Please design the captive nut for the two ends of a gas line; that makes 2,400 a year. It draws a customer's 1/2 inch male face seal, thread 7/8-14 (22.23 × 1.814 mm), against our gland with a soft metal gasket between them.

Zero is the crest of our gland's bead. The gland's head is 18.8 mm across and its back, where the nut pulls, is 5.2 mm behind zero. Behind that is a 15.2 mm neck, out to 27 mm. The nut must run back 18 mm on the neck for shipping and leave the bead clear.

The standard puts the nut's mouth 14.2 mm in front of the bead. The gasket is centred by the nut. Helium must be able to get in and out at the gasket for leak testing. The thread runs dry, stainless on stainless, and is undone often.

Made from 27 mm hexagon bar, the nut has 2.4 mm of wall over the thread at the flats. The thread stops 1.5 mm short of the bead. From there a plain core of 20.3 mm runs back to the gland's shoulder, and it centres the gasket, which a thread would do poorly.

A 3 mm web at the back pulls on the gland's head. Its 15.5 mm bore slides on the 15.2 mm neck. The length comes to 22.4 mm, so when the nut is slid back 18 mm its mouth lies 3.8 mm behind the bead and its web is still on the neck.

Two 1.5 mm holes at the bead's plane let test helium in and out. The material is 316, silver plated so that the dry thread doesn't gall.

The model, in CadQuery:

```python
"""Female nut. Face seal 1/2 female; z = 0 is the bead's crest when the nut is drawn forward."""

from math import cos, radians
import cadquery as cq

EDGE = 0.3  # broken edges
HALF_THREAD = 22.23
HALF_PITCH = 1.814
HALF_HEAD_END = 5.2
FEMALE_AF, FEMALE_LONG, FEMALE_BACK, FEMALE_MOUTH = 27, 22.4, 15.5, 14.2
GASKET_LAND = 1.5  # the thread runs out here, and the plain core centres the gasket
LEAK_HOLE = 1.5
NUT_BACK = FEMALE_LONG - FEMALE_MOUTH


def turned(*points):
    """A solid of revolution about z, from (radius, height) points."""
    return cq.Workplane("XZ").polyline(points).close().revolve(360, (0, 0, 0), (0, 1, 0))


def hexagon(af, z0, z1, slope=0.58):
    """A hexagon with its corners turned off at both ends."""
    corner, r = af / cos(radians(30)) / 2, af / 2 - 0.2
    run = (corner + 0.1 - r) * slope
    blank = turned((0, z0), (r, z0), (corner + 0.1, z0 + run), (corner + 0.1, z1 - run), (r, z1), (0, z1))
    return cq.Workplane("XY", origin=(0, 0, z0)).polygon(6, 2 * corner).extrude(z1 - z0).intersect(blank)


thread = HALF_THREAD / 2
core = (HALF_THREAD - HALF_PITCH * 1.08) / 2
back = FEMALE_BACK / 2

# the stepped bore, with its broken edges
bore = turned(
    (0, -FEMALE_MOUTH),
    (thread + EDGE, -FEMALE_MOUTH),
    (thread, -FEMALE_MOUTH + EDGE),
    (thread, -GASKET_LAND),
    (core, -GASKET_LAND),
    (core, HALF_HEAD_END),
    (back + EDGE, HALF_HEAD_END),
    (back, HALF_HEAD_END + EDGE),
    (back, NUT_BACK - EDGE),
    (back + EDGE, NUT_BACK),
    (0, NUT_BACK),
)

# one drilling through both walls
leak_holes = cq.Workplane("XZ").circle(LEAK_HOLE / 2).extrude(FEMALE_AF, both=True)

result = hexagon(FEMALE_AF, -FEMALE_MOUTH, NUT_BACK).cut(bore).cut(leak_holes)
```
